Everything in a rover arm's wrist mounts on this base, one a year. Positions are x, y in mm from the hand's roll axis. Stainless parts stand on top: two 4 mm ears at x -18 to 22 with inner faces at y ±11.2, two levers at x -32 to -12 between y -48 and -18, a camera post at x -30 to -10, y 21 to 31, and a motor bracket at x 22 to 25, y 31 to 70. Below, a 52 mm housing holds a 35 mm bearing, inner ring 22.5 mm, by M4 threads on a 44 mm circle, 15° either side of the x axis. The roll motor stands at (0, -67.9) with a 12 mm nose and M3 screws on a 31 mm circle centred at x 7, at 30, 90, 270 and 330°; its chain needs 2 mm of adjustment. A shaft's 10 mm bush sits at (-11.4, 49.3). The hand carries 5 kg.

The ears, levers, post and bracket are all stainless and stand on one face. A flat stainless 304 plate that they weld to is the simplest base, and the laser cuts nearly every hole in it. It is 3 mm thick and 62 × 162 mm, just enough to carry the feet and the motor at the far end.

The hole at the roll axis is 25 mm. It clears the bearing's turning ring but covers the outer one, so the plate shuts the bearing in. The four M4 holes there are countersunk. Their heads reach y = 10.2 mm, lie flush between the ears and can be reached from above.

The roll motor's nose and screws sit in slots with 2 mm of travel along y, which tightens the chain. The bush's seat is reamed after welding, when the plate has stopped moving.

CAD program (CadQuery, mm):

```python
"""Wrist plate. The hand's roll axis stands at x = -12, y = 0, so x here is 12 less than in the brief. The underside lies on z = 0, and the ears stand on z = 3."""

import math
import cadquery as cq

CLEAR = {2.5: 2.9, 3: 3.4, 4: 4.5, 5: 5.5, 6: 6.6, 8: 9, 2.9: 3.2, 3.9: 4.3}  # clearance holes by screw


def polar(start, length, angle):
    return start[0] + length * math.cos(math.radians(angle)), start[1] + length * math.sin(math.radians(angle))


CHAIN_PITCH = 6.35
ROLL_CHAIN, GRIP_CHAIN = (10, 36, 46), (16, 16, 32)  # teeth of the driver and the follower, links


def pitch_r(teeth):
    return CHAIN_PITCH / 2 / math.sin(math.pi / teeth)


def chain_span(n1, n2, links):
    """The distance between the sprockets at which the chain is taut, the lean of its runs and their length in pitches."""
    lean = 0
    for _ in range(40):
        run = (links - n1 * (0.5 + lean / math.pi) - n2 * (0.5 - lean / math.pi)) / 2
        lean = math.atan2(pitch_r(n1) - pitch_r(n2), run * CHAIN_PITCH)
    return run * CHAIN_PITCH / math.cos(lean), math.degrees(lean), run


WRIST_T = 3
WRIST_X = (-44, 18)
WRIST_ENDS = (-92, 70)
ROLL_AT, CHAIN_SLACK, CHAIN_SET = (-12, 0), 0.2, 2  # the grip chain has its slack built in; the roll motor slides in slots
ROLL_MOTOR_AT, GRIP_MOTOR_AT = polar(ROLL_AT, chain_span(*ROLL_CHAIN)[0], -90), polar(ROLL_AT, chain_span(*GRIP_CHAIN)[0] - CHAIN_SLACK, 103)
SPUR_OFF = 7
SPUR_PCD = 31
WRIST_BOSS_PCD = 44
WRIST_HOLE = 25
SPUR_NOSE = 12


def ring_of(radius, angles, centre=(0, 0)):
    return [polar(centre, radius, angle) for angle in angles]


SPUR_AT = (ROLL_MOTOR_AT[0] + SPUR_OFF, ROLL_MOTOR_AT[1])
SPUR_BOLTS = ring_of(SPUR_PCD / 2, (30, 90, 270, 330), SPUR_AT)
WRIST_BOLTS = ring_of(WRIST_BOSS_PCD / 2, (15, 165, 195, 345), ROLL_AT)  # between the ears, where a driver reaches them

plate = (
    cq.Workplane("XY")
    .box(WRIST_X[1] - WRIST_X[0], WRIST_ENDS[1] - WRIST_ENDS[0], WRIST_T, centered=False)
    .translate((WRIST_X[0], WRIST_ENDS[0], 0))
    .edges("|Z")
    .fillet(3)
)

result = (
    plate.faces(">Z")
    .workplane(origin=(0, 0, WRIST_T))
    .pushPoints([ROLL_MOTOR_AT])
    .slot2D(CHAIN_SET + SPUR_NOSE + 0.3, SPUR_NOSE + 0.3, 90)
    .cutThruAll()
    .pushPoints(SPUR_BOLTS)
    .slot2D(CHAIN_SET + CLEAR[3], CLEAR[3], 90)
    .cutThruAll()
    .pushPoints([ROLL_AT])
    .hole(WRIST_HOLE)
    .pushPoints([GRIP_MOTOR_AT])
    .hole(10)
    .pushPoints(WRIST_BOLTS)
    .cskHole(CLEAR[4], 9, 90)
)
```
